A passenger pulls a sliding acrylic canopy shut from inside. It needs a handle on the right.

- The canopy slides along x. The pull is also along x, up to 150 N.
- The glazing may not be drilled for it. It is 5 mm thick and curved. Over the handle's height its inner face leans inward, from about y 427 at the lower end to y 408 some 130 mm higher (y outward from the centre).
- The passenger's shoulder is close by, so nothing may reach further in than y 340.
- A whole hand, also a gloved one, must fit round it.
- No sharp edges.
- One per craft, 30 a year.

Without holes in the glazing, the handle must be glued, so its feet have to match a curved surface. Printing in PA12 powder gives that shape directly, with 0.08 mm drawn for the adhesive. The print is only true to about 0.3 mm, and the formed glazing is less exact still, so the real gap varies. Each handle is therefore tried in its canopy, its feet are sanded until no gap is over 0.5 mm, and a gap-filling adhesive that is safe on acrylic takes up the rest.

It is a D shape: an upright bar and two legs that run out to the glazing. The opening is 110 mm high, for a whole hand, and about 35 to 50 mm deep behind the bar, for gloved fingers. The bar is 20 mm thick and its inner face is at y 355, clear of the shoulder. The handle is 30 mm wide along the slide, with 5 mm rounds on its edges.

That width also serves the glue. The pull acts about 53 mm from the glazing, so 150 N makes 8.0 N m. Two feet of 20 by 30 mm, less their rounded corners, have a section modulus of about 5,400 mm³, which puts the bond at about 1.5 MPa.

The part in CadQuery (millimetres):

```python
"""Canopy handle."""

import math
import cadquery as cq

POD = [
    (-1490, 670, 0, 670, 0, 670, 670, 0, 0),
    (-1454, 600, 60, 622, 84, 666, 722, 6, 0),
    (-1349, 498, 124, 545, 167, 656, 799, 12, 0),
    (-1180, 402, 203, 488, 255, 645, 920, 18, 0),
    (-955, 316, 297, 455, 338, 629, 1076, 24, 0),
    (-686, 246, 380, 428, 401, 614, 1229, 26, 0),
    (-386, 209, 428, 403, 437, 605, 1346, 26, 0),
    (-70, 209, 426, 402, 444, 612, 1404, 26, 0),
    (246, 272, 383, 444, 425, 675, 1406, 26, 0),
    (546, 383, 316, 527, 381, 773, 1353, 26, 0),
    (815, 515, 245, 632, 316, 854, 1265, 24, 36),
    (1040, 643, 178, 727, 240, 903, 1174, 22, 88),
    (1209, 750, 116, 806, 160, 928, 1099, 19, 130),
    (1314, 820, 58, 856, 80, 941, 1052, 14, 156),
    (1350, 848, 16, 876, 24, 945, 1036, 7.5, 150),
]
FIN = [(2.8, 0), (1.6, 0.03), (1.15, 0.2), (1, 0.6), (0.85, 0.95), (0.4, 1), (0, 1)]  # its flank: share of thickness, share of rise
CHINE = 6  # the chine's place among a section's points
GLAZING = 5
BOND = 0.08
SILL_START, SILL_SLOPE = (-1450, 786), 6


def pod_row(t):
    """The pod's lines at t, which counts rows from the nose."""
    k = min(int(t), len(POD) - 2)
    first = (POD[1][0], *(2 * a - b for a, b in zip(POD[0][1:], POD[1][1:])))
    last = (POD[-2][0], *(2 * a - b for a, b in zip(POD[-1][1:], POD[-2][1:])))
    s = t - k
    return [b + s * (c - a + s * (2 * a - 5 * b + 4 * c - d + s * (3 * (b - c) + d - a))) / 2 for a, b, c, d in zip(*[first, *POD, last][k:k + 4])]


def solve(f, lo, hi):
    """Where f changes its sign between lo and hi."""
    below = f(lo) < 0
    for _ in range(32):
        mid = (lo + hi) / 2
        lo, hi = (mid, hi) if (f(mid) < 0) == below else (lo, mid)
    return lo


def pod_station(x):
    return solve(lambda t: pod_row(t)[0] - x, 0, len(POD) - 1)


def pod_net(t):
    """The points that shape half a section, from keel to crown."""
    x, keel, cy, cz, by, bz, crown, fin, rise = pod_row(t)
    belly = [(cy * s, keel + (cz - keel) * s ** 2.4) for s in (0, 0.1, 0.3, 0.5, 0.7, 0.9, 1)]
    side = [(by - (by - cy) * s ** 2.4, bz - (bz - cz) * s) for s in (0.87, 0.62, 0.37, 0.12)]
    roof = lambda y: bz + (crown - bz) * math.sqrt(1 - (y / by) ** 1.9)
    arc = math.acos(FIN[0][0] * fin / by)
    upper = [(y, roof(y)) for y in (by * math.cos(arc * (k + 0.5) / 10.5) for k in range(10))]
    ridge = [(fin * f, roof(fin * max(f, 0.4)) + max(rise, 0) * h) for f, h in FIN]
    return [cq.Vector(x, y, z) for y, z in belly + side + upper + ridge]


def pod_inset(t, wall):
    net, ahead, out = pod_net(t), pod_net(t + 0.001), []
    for k, (p, q) in enumerate(zip(net, ahead)):
        legs = [b - a for a, b in zip(net[max(k - 1, 0):k + 1], net[max(k, 1):k + 2])]
        m, n = ((q - p).cross(leg).normalized() for leg in (legs[0], legs[-1]))
        out.append(p + (m + n) * (wall / (1 + m.dot(n))))
    return out


def pod_points(x, wall=0):
    """The same points at x, for a surface that lies wall inside the skin."""
    if not wall:
        return [cq.Vector(x, p.y, p.z) for p in pod_net(pod_station(x))]
    nets = [pod_inset(pod_station(x + d), wall) for d in (-wall, 0, wall)]
    share = lambda p, three: math.prod((x - q.x) / (p.x - q.x) for q in three if q is not p)
    return [cq.Vector(x, sum(p.y * share(p, three) for p in three), sum(p.z * share(p, three) for p in three)) for three in zip(*nets)]


def fair(points):
    """A smooth curve that touches the middle of each inner leg of the polygon."""
    inner = list(zip(points[1:-2], points[2:-1]))
    knots = [points[0], *((a + b) * 0.5 for a, b in inner), points[-1]]
    tangents = [(points[1] - points[0]) * 2, *(b - a for a, b in inner), (points[-1] - points[-2]) * 2]
    return cq.Edge.makeSpline(knots, tangents=tangents, parameters=[float(k) for k in range(len(knots))], scale=False)


def stations(first, last, count):
    a, b = pod_station(first), pod_station(last)
    return [pod_row(a + (b - a) * k / count)[0] for k in range(count + 1)]


def dome(wall=0):
    """The pod above its beam line, from side to side: what the canopy is cut from."""
    sections = []
    for x in stations(-1420 + wall, 480 - wall, 24):
        p = pod_points(x, wall)
        right = [*p[CHINE + 3:-len(FIN) + 1], p[-2]]
        arch = [*right, *(cq.Vector(x, -q.y, q.z) for q in reversed(right))]
        sections.append(cq.Wire.assembleEdges([fair(arch), cq.Edge.makeLine(arch[-1], arch[0])]))
    return cq.Solid.makeLoft(sections)


DECK = cq.Location((SILL_START[0], 0, SILL_START[1]), (0, 1, 0), SILL_SLOPE)
HANDLE_S, HANDLE_Y, HANDLE_Z, HANDLE_GRIP, HANDLE_T = 1520, 355, 190, 110, 20  # inside the glazing on the right

# Bonded inside the glazing by its two legs
grip_space = (
    cq.Workplane("YZ", origin=(HANDLE_S, HANDLE_Y + HANDLE_T, HANDLE_Z))
    .center(100, 0)
    .rect(200, HANDLE_GRIP)
    .extrude(15, both=True)
    .edges("|X and <Y")
    .fillet(10)
)
handle = (
    cq.Workplane("YZ", origin=(HANDLE_S, HANDLE_Y, HANDLE_Z))
    .center(100, 0)
    .rect(200, HANDLE_GRIP + 2 * HANDLE_T)
    .extrude(15, both=True)
    .edges("|X and <Y")
    .fillet(10 + HANDLE_T)
    .cut(grip_space)
    .faces("<X or >X")
    .edges()
    .fillet(5)
    .intersect(cq.Workplane(obj=dome(GLAZING + BOND).moved(DECK.inverse)))
)

result = handle
```
